Rear wall of a robot's equipment hood. Datum: middle of the hood's lower edge; z up, s up the leaning face from z 38; left and right seen from outside; mm.
- Welded inside a 2 mm aluminium shell. Its sides lean in 15°, from 332 wide outside at the foot to 216 at z 216. Foot flange top at z 2, roof underside at z 214.
- The shell's ends are cut for a wall upright to z 38, then leaning 10° inward.
- Two latch keepers, M4 at x ±145, z 17 and 29; up to 1,000 N downward each.
- Intercom behind the wall: M4 on a 64 square round s 75; its 60 mm cone must be heard.
- Stop button, 22 mm thread, 76 left, s 130.
- Camera, 22 mm barrel with a flat 10 above its centre, s 146, on the centreline.
- Rain; fittings are sealed themselves. 25 a year.

Everything on this wall passes through it or screws to it, so a flat laser-cut blank with one fold is the natural form. I use 2 mm aluminium 5052-H32, which welds to the shell.

The single bend lies at z 38. Below it the wall stands upright, so the latch keepers pull along the sheet and not across it. Their holes are 5.4 mm for M4 press nuts. The sides are trimmed to the shell's inner faces, with the corners cut back to clear its bends.

Six slots, 48 x 4 mm at 8 mm pitch, let the intercom speak and listen while they keep stones off its cone. The camera's hole has a flat with 0.15 mm play, so its picture cannot turn when the nut is tightened. The stop button gets a plain 22.3 mm hole. Hands come near this wall, so the cut edges are broken by 0.3 mm.

The part in FreeCAD (millimetres):

```python
"""Hood rear."""

import math
import FreeCAD as App
import Part
from FreeCAD import Vector

CLEARANCE = 80
TUB_W = 450
TUB_H = 145
GASKET_GAP = 2
DECK_T = 3
DECK_Z = CLEARANCE + TUB_H + GASKET_GAP
LATCH_X = 145
LATCH_Z = 200
KEEPER_HOLES = (65, 77)
FOOT_H = 18
HOOD_Z = DECK_Z + DECK_T + FOOT_H
HOOD_H = 216
HOOD_TOP = 216
HOOD_T = 2
HOOD_R = 2
KNEE = 38
SIDE_LEAN = 15
REAR_LEAN = 10
INTERCOM_AT, INTERCOM_PITCH = 75, 64  # rear wall of the hood
REAR_EYE_AT = 146
REAR_EYE_D = 22
REAR_EYE_FLAT = 10
STOP_D = 22
REAR_STOP_AT = (-76, 130)
CLEAR = {2: 2.4, 3: 3.4, 4: 4.5, 5: 5.5, 6: 6.6, 8: 9}
CLINCH = {4: (5.4, 7.9, 2), 5: (6.4, 8.7, 2)}  # shank, body, height
EDGE_BREAK = 0.3  # of cut edges that a hand meets: flat plates are chamfered, small ones tumbled, and large blanks brushed before they are folded
REACH = 4  # of the cutters, to each side of their plane


def tan(angle):
    return math.tan(math.radians(angle))


def grid(pitch, middle=(0, 0)):
    return sorted({(middle[0] + a * pitch[0] / 2, middle[1] + b * pitch[1] / 2) for a in (-1, 1) for b in (-1, 1)})


def cutter(plane, wire):
    """A prism through the plane, from a wire drawn in XY."""
    face = Part.Face(wire).translated(Vector(0, 0, -REACH))
    return face.extrude(Vector(0, 0, 2 * REACH)).transformed(plane.toMatrix())


def outline(points):
    """A closed polygon."""
    corners = [Vector(x, y, 0) for x, y in points]
    return Part.makePolygon(corners + corners[:1])


def bent(lean, top, thickness, radius):
    """Bent sheet seen end-on, in the YZ plane."""
    outer = radius + thickness
    centre = Vector(0, outer, KNEE - outer * tan(lean / 2))

    def on_bend(r, angle):
        a = math.radians(angle)
        return centre + Vector(0, -r * math.cos(a), r * math.sin(a))

    a = math.radians(lean)
    face_top = Vector(0, (top - KNEE) * tan(lean), top)
    back_top = face_top + Vector(0, thickness * math.cos(a), -thickness * math.sin(a))
    face_foot, back_foot = Vector(0, 0, thickness), Vector(0, thickness, thickness)
    curves = [
        Part.LineSegment(face_top, on_bend(outer, lean)),
        Part.Arc(on_bend(outer, lean), on_bend(outer, lean / 2), on_bend(outer, 0)),
        Part.LineSegment(on_bend(outer, 0), face_foot),
        Part.LineSegment(face_foot, back_foot),
        Part.LineSegment(back_foot, on_bend(radius, 0)),
        Part.Arc(on_bend(radius, 0), on_bend(radius, lean / 2), on_bend(radius, lean)),
        Part.LineSegment(on_bend(radius, lean), back_top),
        Part.LineSegment(back_top, face_top),
    ]
    return Part.Face(Part.Wire([c.toShape() for c in curves]))


def holes(plane, points, diameter):
    """Cutters for round holes through the sheet at the plane."""
    return [Part.makeCylinder(diameter / 2, 2 * REACH, Vector(x, y, -REACH)).transformed(plane.toMatrix()) for x, y in points]


def break_edges(part, thickness, size):
    """The outline and the cut-outs of the sheet, on both of its faces; round holes are drawn as cut."""
    bend = 2 * inner_half_width(KNEE + HOOD_R)  # length of the lines where the bend meets the flats
    rims = [e for e in part.Edges if len(e.Vertexes) > 1 and abs(e.Length - thickness) > 0.01 and abs(e.Length - bend) > 0.01]
    return part.makeChamfer(size, rims)


def half_width(z):
    """Of the hood's outer face."""
    return HOOD_TOP / 2 + (HOOD_H - z) * tan(SIDE_LEAN)


def inner_half_width(z):
    return half_width(z) - HOOD_T * math.hypot(1, tan(SIDE_LEAN))


def hood_slope(lean):
    """The outer face of one of the hood's ends, from its knee."""
    return App.Placement(Vector(0, 0, KNEE), App.Rotation(Vector(1, 0, 0), 90 - lean))


UPRIGHT = App.Placement(Vector(0, 0, 0), App.Rotation(Vector(1, 0, 0), 90))
REAR_SLOPE = hood_slope(REAR_LEAN)
KEEPER_SCREWS = [(side * LATCH_X, LATCH_Z - HOOD_Z + z) for side in (1, -1) for z in KEEPER_HOLES]


def end_wall(lean):
    """What the hood's front and rear have in common."""
    top, slant = HOOD_H - HOOD_T, math.hypot(1, tan(lean))
    profile = bent(lean, top, HOOD_T, HOOD_R).translated(Vector(-half_width(0), 0, 0))
    wall = profile.extrude(Vector(2 * half_width(0), 0, 0))
    straight = inner_half_width(KNEE + HOOD_R)
    for side in (1, -1):
        upper = [(straight, -4), (straight, 2 * slant), (inner_half_width(top - 2), (top - 2 - KNEE) * slant),
                 (inner_half_width(top) - 2, (top - KNEE) * slant), (TUB_W, (top - KNEE) * slant), (TUB_W, -4)]
        wall = wall.cut(cutter(hood_slope(lean), outline([(side * x, s) for x, s in upper])))
        lower = [(straight, KNEE), (straight, KNEE - 6), (inner_half_width(KNEE - 7), KNEE - 7), (inner_half_width(HOOD_T + 3), HOOD_T + 3),
                 (inner_half_width(HOOD_T) - 3, HOOD_T), (TUB_W, HOOD_T), (TUB_W, KNEE)]
        wall = wall.cut(cutter(UPRIGHT, outline([(side * x, z) for x, z in lower])))
    wall = wall.removeSplitter()
    return wall.cut(holes(UPRIGHT, KEEPER_SCREWS, CLINCH[4][0]))


INTERCOM_SCREWS = grid((INTERCOM_PITCH, INTERCOM_PITCH), (0, INTERCOM_AT))


def flatted(y, play):
    """The rear camera's barrel, whose flat keeps its picture upright."""
    radius, flat = REAR_EYE_D / 2 + play, REAR_EYE_FLAT + play
    half = math.sqrt(radius ** 2 - flat ** 2)
    left, right = Vector(-half, y + flat, 0), Vector(half, y + flat, 0)
    return Part.Wire([Part.Arc(left, Vector(0, y - radius, 0), right).toShape(), Part.LineSegment(right, left).toShape()])


def slot(y, length, width):
    """A slot along x, with round ends."""
    r = width / 2
    x = length / 2 - r
    a, b, c, d = Vector(-x, y - r, 0), Vector(x, y - r, 0), Vector(x, y + r, 0), Vector(-x, y + r, 0)
    return Part.Wire([
        Part.LineSegment(a, b).toShape(),
        Part.Arc(b, Vector(x + r, y, 0), c).toShape(),
        Part.LineSegment(c, d).toShape(),
        Part.Arc(d, Vector(-x - r, y, 0), a).toShape(),
    ])


part = end_wall(REAR_LEAN)
part = part.cut(holes(REAR_SLOPE, INTERCOM_SCREWS, CLEAR[4]))
part = part.cut(holes(REAR_SLOPE, [REAR_STOP_AT], STOP_D + 0.3))
part = part.cut(cutter(REAR_SLOPE, flatted(REAR_EYE_AT, 0.15)))
part = part.cut([cutter(REAR_SLOPE, slot(INTERCOM_AT + 8 * (k - 2.5), 48, 4)) for k in range(6)])
part = part.removeSplitter()

result = break_edges(part, HOOD_T, EDGE_BREAK)
Part.show(result)
```
